In a running robot's lower leg, a crank under the knee moves the foot through a push-pull link. Design that link.

- Two parallel pins, 285 apart, each with an 8 mm journal 6.5 long that starts 3.5 inward of the datum. Datum: the plane midway between crank and cover.
- Outward, a cover lies 3.5 from the datum. With the toe down it ends some 18 short of the lower pin.
- Inward, the crank's face lies at 3.5 and can reach 38 along the link from the upper pin. At the lower pin the foot's side lies at 9. Elsewhere the leg's wall lies at 11.5.
- The foot swings 80 degrees.
- The crank puts in 3.1 kN, pushing or pulling. A landing on the toe may push with 7 kN, which is an estimate.
- Left and right legs are mirror images, and one design should serve both.
- Dust; no regular greasing.
- 300 a year.

A push of 7 kN over 285 mm makes this a strut, and sideways is its weak direction because the ends can be only 6 thick. Between the ends there is room inward, so the section grows there to a channel 10 wide and 10 deep, with a 3 mm web and 2 mm flanges. Its second moment is 499 mm⁴. Over the full length that would buckle at π² x 210,000 x 499 / 285² = 12.7 kN; the thin ends lower it somewhat.

The outer face stays flat, to pass the cover by 0.5. Each end stays thin for 42 mm and then ramps up over 8. Only the crank needs that much, but with both ends alike the link fits either end up. For the other leg it is turned over about its length.

I mill it from 42CrMo4, because aluminium of this section would buckle at a third of that load. The eyes are bored 10 for PTFE-lined bushes, which run dry. They see 3,100 / (8 x 6) = 65 MPa from the crank, and 146 MPa for a moment if a landing does reach 7 kN.

The model, in CadQuery:

```python
"""Ankle rod. A channel against buckling across the linkage. Its outer face is flat, and its ends are thin, to pass the crank; the right one is turned over."""

import math
import cadquery as cq

SHANK = 400


def rod(length, eye, bore, depth, thick):
    """Along X from the crank's pin; its eyes take wrapped bushes."""
    waist = 40
    run = math.sqrt((waist + eye) ** 2 - (waist + depth / 2) ** 2) + 1
    drop = waist + depth / 2

    # a short straight joins each eye to the hollow of the waist
    angle = math.atan2(drop, run) + math.acos((eye + waist) / math.hypot(run, drop))
    ex, ey = eye * math.cos(angle), eye * math.sin(angle)
    wx, wy = run - waist * math.cos(angle), drop - waist * math.sin(angle)

    return (
        cq.Workplane("XY")
        .workplane(offset=-thick / 2)
        .moveTo(ex, -ey)
        .lineTo(wx, -wy)
        .tangentArcPoint((run, -depth / 2), relative=False)
        .lineTo(length - run, -depth / 2)
        .tangentArcPoint((length - wx, -wy), relative=False)
        .lineTo(length - ex, -ey)
        .threePointArc((length + eye, 0), (length - ex, ey))
        .lineTo(length - wx, wy)
        .tangentArcPoint((length - run, depth / 2), relative=False)
        .lineTo(run, depth / 2)
        .tangentArcPoint((wx, wy), relative=False)
        .lineTo(ex, ey)
        .threePointArc((-eye, 0), (ex, -ey))
        .close()
        .pushPoints([(0, 0), (length, 0)])
        .circle(bore / 2)
        .extrude(thick)
    )


ANKLE_DRIVE_DROP = 115
ANKLE_PIN = 8
ANKLE_ROD_THICK = 6
ANKLE_ROD_WIDE, ANKLE_ROD_DEEP, ANKLE_ROD_WEB, ANKLE_ROD_FLANGE = 10, 10, 3, 2  # its channel section, which is open toward the shank's middle
ANKLE_ROD_END, ANKLE_ROD_RAMP = 42, 8  # how far it stays thin from each pin, and the run of each ramp

length, eye, outer = SHANK - ANKLE_DRIVE_DROP, 8, ANKLE_ROD_THICK / 2
inner, beyond, full = outer - ANKLE_ROD_DEEP, 2 * eye, ANKLE_ROD_END + ANKLE_ROD_RAMP
flute, half = full + ANKLE_ROD_RAMP, ANKLE_ROD_WIDE / 2 - ANKLE_ROD_FLANGE

part = rod(length, eye, ANKLE_PIN + 2, ANKLE_ROD_WIDE, ANKLE_ROD_DEEP).translate((0, 0, (outer + inner) / 2))

for pin, way in ((0, 1), (length, -1)):
    end, foot, top = (pin + way * run for run in (-beyond, ANKLE_ROD_END, full))
    part = part.cut(
        cq.Workplane("XZ")
        .polyline([(end, -outer), (foot, -outer), (top, inner), (end, inner)])
        .close()
        .extrude(beyond, both=True)
        .edges(cq.selectors.NearestToPointSelector((foot, 0, -outer)))
        .fillet(ANKLE_ROD_RAMP)
    )

channel = (
    cq.Workplane("XY", origin=(length / 2, 0, inner))
    .slot2D(length - 2 * flute + 2 * half, 2 * half)
    .extrude(ANKLE_ROD_DEEP - ANKLE_ROD_WEB)
)

result = part.cut(channel)
```
